The hollow shaft of a robot joint ties the output plate to two bearings and carries the angle sensor's magnet. Heights are from the output face, in mm.

- Customer's spigot: 12.7 diameter, 21 long, enters from the output face; H7 fit.
- Output plate: bore 17.2, up to 7.4, with a recess 19.3 across and 1.5 deep at the face. The shaft must not stand proud.
- Bearings, bore 17: 7.4 to 14.4 and 17.4 to 24.4, with a spacer between.
- Ring nut M15 x 0.5, from 24.4 to 26.8, tightened to 4 N m; it clamps plate, bearings and spacer together.
- Magnet: 6 across, 2.5 high, its face 1 below a sensor at 27.8.
- Tilting moment 12 N m.
- 1,500 a year.

The spigot takes most of the inside, so I choose 7075 for strength at low mass. It is also non-magnetic and doesn't short-circuit the sensor's magnet. All outside diameters are turned in one chucking.

The journal is 16.99 mm, with a 2.1 mm wall round the bore. Its section modulus is π(16.99⁴ - 12.7⁴)/(32 x 16.99) = 331 mm³, so 12 N m gives 36 MPa.

A 19.2 mm head bears in the plate's recess against the nut's pull and lies 0.1 mm under the face. The seat above it is 17.18 mm and is bonded. A press fit would squeeze the pilot bore.

The bore stops at 21.5 and the magnet's pocket begins at 24.3, leaving 2.8 mm solid between them. The thread relief, 14.2 mm across, runs from 23.3 to 24.4, so it stays clear of the bore. A short taper leads the seat into the plate.

CAD program (CadQuery, mm):

```python
"""Shaft. z = 0 is the output face."""

import cadquery as cq

HEIGHT = 33.9
COVER_H = 5
SEAM_Z = HEIGHT - COVER_H
EDGE = 0.3  # broken edges and small lead-ins
LEAD_IN = 0.5
NUT_THREAD = (15, 0.5)
PILOT_D, PILOT_DEPTH = 12.7, 21.5
BEARING_W = 7
LOWER_BEARING_Z = 7.4
SHOULDER_L = 1.5
WASHER_H = 1.5
SPACER_L = SHOULDER_L + WASHER_H
SPACER_Z = LOWER_BEARING_Z + BEARING_W
UPPER_BEARING_Z = SPACER_Z + SPACER_L
NUT_Z = UPPER_BEARING_Z + BEARING_W
HEAD_D = 19.2
HEAD_Z = 1.5
HEAD_SUNK = 0.1
HUB_BORE, SHAFT_PLAY, SHAFT_SEAT_Z = 17.2, 0.02, 6.3  # bonded and clamped, since a press fit would close the pilot bore
TAPER_L = 0.9  # leads the seat in
RELIEF_D, RELIEF_W = 14.2, 1.1
JOURNAL_D, JOURNAL_Z = 16.99, NUT_Z - RELIEF_W  # 17 g6
CHIP_H = 1.1
SENSOR_GAP = 1
DISC_H = 2.5
DISC_POCKET = 6.1
SHAFT_L = SEAM_Z - CHIP_H - SENSOR_GAP


def rims(part, *places):
    """The circular edges at each (diameter, height)."""
    return part.edges("%CIRCLE").filter(
        lambda e: any(abs(2 * e.radius() - d) < 1e-3 and abs(e.Center().z - z) < 1e-3 for d, z in places)
    )


seat_d = HUB_BORE - SHAFT_PLAY
shaft = (
    cq.Workplane("XZ")
    .polyline([
        (0, HEAD_SUNK),
        (HEAD_D / 2, HEAD_SUNK),
        (HEAD_D / 2, HEAD_Z),
        (seat_d / 2, HEAD_Z),
        (seat_d / 2, SHAFT_SEAT_Z),
        (JOURNAL_D / 2, SHAFT_SEAT_Z + TAPER_L),
        (JOURNAL_D / 2, JOURNAL_Z),
        (RELIEF_D / 2, JOURNAL_Z),
        (RELIEF_D / 2, NUT_Z),
        (NUT_THREAD[0] / 2, NUT_Z),
        (NUT_THREAD[0] / 2, SHAFT_L),
        (0, SHAFT_L),
    ])
    .close()
    .revolve(360, (0, 0), (0, 1))
)
shaft = shaft.cut(cq.Workplane("XY").workplane(offset=SHAFT_L).circle(DISC_POCKET / 2).extrude(-DISC_H))
shaft = shaft.cut(cq.Workplane("XY").circle(PILOT_D / 2).extrude(PILOT_DEPTH))
shaft = rims(shaft, (PILOT_D, HEAD_SUNK), (JOURNAL_D, JOURNAL_Z)).chamfer(LEAD_IN)
shaft = rims(shaft, (HEAD_D, HEAD_Z), (NUT_THREAD[0], SHAFT_L), (DISC_POCKET, SHAFT_L)).chamfer(EDGE)

result = shaft
```
